- Closes the rear of an oil-filled gear housing and carries the input bearing and seal. z = 0 is the housing's rear face, rearward positive.
- Housing: 70 mm outside, 54 mm register bore. On a 61.5 mm circle it has M3 threads at 0, 90, 180 and 270°, and M4 threads halfway between.
- The carrier turns up to z = -7.2.
- Bearing 20 × 32 × 7 at z = -3 to 4. Its shaft is also held by the motor's two bearings and may run 0.03 mm off centre.
- Seal 20 × 30 × 5, rear face at z = 9.5; a collar turns from z = 10.
- An adapter with a 46 mm bore lies flat on this part at z = 6.5, and its M4 screws pass through.
- 6000 rpm; IP64; 3,000 a year.

A third bearing held rigidly would fight the motor's two. So the 32 mm bearing sits in a 32.1 mm bore, and an O-ring in a groove around it centres it softly. That leaves 0.05 mm of float for a 0.03 mm error. An inverted circlip in a 33.7 mm groove keeps the bearing in, with its lugs clear of the inner ring.

Bearing seat, seal seat and 53.96 mm spigot are turned in one chucking from 6061 bar, so they share one axis. The loads are small and aluminium saves weight.

The spigot is 6 mm long, carries its own O-ring groove against the oil, and stops 1.2 mm before the carrier. At the rear a 3 mm hub centres the adapter and makes room for the seal.

Four M3 heads are sunk in 3.3 mm counterbores, so the adapter lies flat. Four 4.5 mm holes pass its screws.

The model, in FreeCAD:

```python
"""Input ring."""

import math
import FreeCAD as App
import Part
from FreeCAD import Vector

CLEARANCE = {3: 3.4, 4: 4.5, 5: 5.5, 6: 7.0}
EDGE, LEAD_IN = 0.3, 0.5
SLIP = 0.03
O_DEPTH = 1.2
O_WIDTH = 2.0
RING_L = 6.5
INPUT_BEARING = (20, 32, 7)
INPUT_SEAL = (20, 30, 5)
BARREL_D = 70
REGISTER_D, REGISTER_L, BOLT_CIRCLE = 54, 6, 61.5
RING_SCREWS, ADAPTER_SCREWS = (0, 90, 180, 270), (45, 135, 225, 315)
HUB_D, HUB_L, INPUT_SEAT = 46, 3, 4
RING_COUNTERBORE = (6, 3.3)
INPUT_CLIP = (33.7, 1.2)
FLOAT_D = INPUT_BEARING[1] + 0.1  # the input bearing floats in an O-ring, so that it follows the motor's two bearings
RING_OUTSIDE = [(REGISTER_D - 1, -REGISTER_L), (REGISTER_D - 0.04, -REGISTER_L + LEAD_IN), (REGISTER_D - 0.04, 0), (BARREL_D - 2 * EDGE, 0), (BARREL_D, EDGE), (BARREL_D, RING_L - EDGE),
                (BARREL_D - 2 * EDGE, RING_L), (HUB_D - SLIP, RING_L), (HUB_D - SLIP, RING_L + HUB_L - LEAD_IN), (HUB_D - 1, RING_L + HUB_L)]
RING_BORE = [(FLOAT_D + 1, -REGISTER_L), (FLOAT_D, -REGISTER_L + LEAD_IN), (FLOAT_D, INPUT_SEAT), (INPUT_SEAL[1], INPUT_SEAT),
             (INPUT_SEAL[1], RING_L + HUB_L - 0.7), (INPUT_SEAL[1] + 0.6, RING_L + HUB_L)]
RING_O_GROOVE = (REGISTER_D - 2 * O_DEPTH, -(REGISTER_L + O_WIDTH) / 2, -(REGISTER_L - O_WIDTH) / 2)
FLOAT_GROOVE = (INPUT_BEARING[1] + 2 * O_DEPTH, INPUT_SEAT - (INPUT_BEARING[2] + O_WIDTH) / 2, INPUT_SEAT - (INPUT_BEARING[2] - O_WIDTH) / 2)
RING_CLIP_GROOVE = (INPUT_CLIP[0], INPUT_SEAT - INPUT_BEARING[2] - INPUT_CLIP[1] - 0.1, INPUT_SEAT - INPUT_BEARING[2])


def polar(r, angle):
    return r * math.cos(math.radians(angle)), r * math.sin(math.radians(angle))


def circle_of(d, angles):
    return [polar(d / 2, a) for a in angles]


def section(outside, bore):
    """The half section between two contours."""
    points = [Vector(d / 2, 0, z) for d, z in outside + bore[::-1]]
    return Part.Face(Part.makePolygon(points + points[:1]))


def band(d1, d2, start, end):
    return section([(d1, start), (d1, end)], [(d2, start), (d2, end)])


def outer_groove(groove):
    return band(groove[0] + 6, *groove)


def inner_groove(groove):
    return band(groove[0] - 6, *groove)


def revolve(face):
    return face.revolve(Vector(0, 0, 0), Vector(0, 0, 1), 360)


ring = revolve(section(RING_OUTSIDE, RING_BORE))
ring = ring.cut(revolve(outer_groove(RING_O_GROOVE)))
for groove in (RING_CLIP_GROOVE, FLOAT_GROOVE):
    ring = ring.cut(revolve(inner_groove(groove)))
for x, y in circle_of(BOLT_CIRCLE, RING_SCREWS):
    ring = ring.cut(Part.makeCylinder(CLEARANCE[3] / 2, RING_L + 2, Vector(x, y, -1)))
    ring = ring.cut(Part.makeCylinder(RING_COUNTERBORE[0] / 2, RING_COUNTERBORE[1] + 1, Vector(x, y, RING_L - RING_COUNTERBORE[1])))
for x, y in circle_of(BOLT_CIRCLE, ADAPTER_SCREWS):
    ring = ring.cut(Part.makeCylinder(CLEARANCE[4] / 2, RING_L + 2, Vector(x, y, -1)))

result = ring
Part.show(result)
```
